We need a guard that closes the underside of a press's belt drive. It hangs from a steel plate 237 x 102 x 10 whose lower edges have a 1 mm chamfer. Datum: the plate's top face and the middle of its length.

Each end face of the plate has two M4 threads, 8 deep, 5 mm below the top and 32 mm either side of the centre line. The pulleys reach down to 45.5 mm below the datum. The belt reaches 47.4 mm out from the centre line at the sides, and comes within 2.6 mm of the plate's end line at its closest setting.

No finger may reach the belt. In store the press, 38 kg, stands on this guard. The guard comes off for belt changes. Dry assembly hall, visible surface. 300 a year.

A tray folded from one blank closes five sides without welding. DC01 sheet, 1.5 mm thick, folds at a 1.5 mm inside radius, and at 300 a year a laser and a press brake need no tool of their own.

The tray is 240 x 106 outside and 49.5 high. Its floor lies 3 mm below the pulleys. The end walls fit the plate's 237 mm length and locate the tray. The long walls have 0.5 mm of play each side, so that only one direction is tight. They lap the end walls with a 0.4 mm seam, too narrow for a finger.

Four 4.8 mm holes take low-head M4 screws, with play for the folding tolerance. In store each screw carries about 93 N on average. The free edges are brushed back 0.2 mm so that the white powder coat holds on them.

CAD program (build123d, mm):

```python
"""Belt cover. Its underside lies at z = 0; the plate's top face is at z = 50 and the middle of the plate's length at x = -67.5."""

from build123d import *

UP = (Align.CENTER, Align.CENTER, Align.MIN)
DECK = 50  # top of the drive plate
PLATE_X0, PLATE_X1, PLATE_W, PLATE_T = -186, 51, 102, 10
COVER_H, COVER_T, COVER_R, COVER_PLAY, COVER_SEAM, COVER_HOLE = DECK - 0.5, 1.5, 1.5, 0.5, 0.4, 4.8
COVER_EDGE = 0.2  # its cut edges are brushed off by so much before the powder coat
COVER_X0, COVER_X1, COVER_HALF = PLATE_X0, PLATE_X1, PLATE_W / 2 + COVER_PLAY  # inside faces
COVER_SCREW_Y = 32
COVER_SCREW_Z = DECK - PLATE_T / 2

# One blank folded to a tray; the long walls lap the end walls, and the corners aren't welded
outer = COVER_R + COVER_T
length, middle = COVER_X1 - COVER_X0, (COVER_X0 + COVER_X1) / 2
with BuildPart() as cover:
    for plane, centre, inside, width in ((Plane.XZ, middle, length, 2 * (COVER_HALF - COVER_R)), (Plane.YZ.offset(middle), 0, 2 * COVER_HALF, length - 2 * COVER_R)):
        with BuildSketch(plane):
            with Locations((centre, COVER_H)):
                RectangleRounded(inside + 2 * COVER_T, 2 * COVER_H, outer)
                RectangleRounded(inside, 2 * (COVER_H - COVER_T), COVER_R, mode=Mode.SUBTRACT)
                Rectangle(2 * inside, 2 * COVER_H, align=(Align.CENTER, Align.MIN), mode=Mode.SUBTRACT)
        extrude(amount=width / 2, both=True)
    with Locations(*[(middle, side * (COVER_HALF + COVER_T / 2), outer) for side in (-1, 1)]):
        Box(length + 2 * COVER_T, COVER_T, COVER_H - outer, align=UP)
    with Locations((COVER_X0 - COVER_T / 2, 0, outer), (COVER_X1 + COVER_T / 2, 0, outer)):
        Box(COVER_T, 2 * (COVER_HALF - COVER_SEAM), COVER_H - outer, align=UP)
    chamfer(cover.edges().group_by(Axis.Z)[-1] + cover.edges().filter_by(Axis.Z).group_by(SortBy.LENGTH)[-1], COVER_EDGE)
    with Locations(*[Location((middle, y, COVER_SCREW_Z), (0, 90, 0)) for y in (-COVER_SCREW_Y, COVER_SCREW_Y)]):
        Cylinder(COVER_HOLE / 2, 2 * length, mode=Mode.SUBTRACT)

result = cover.part
```
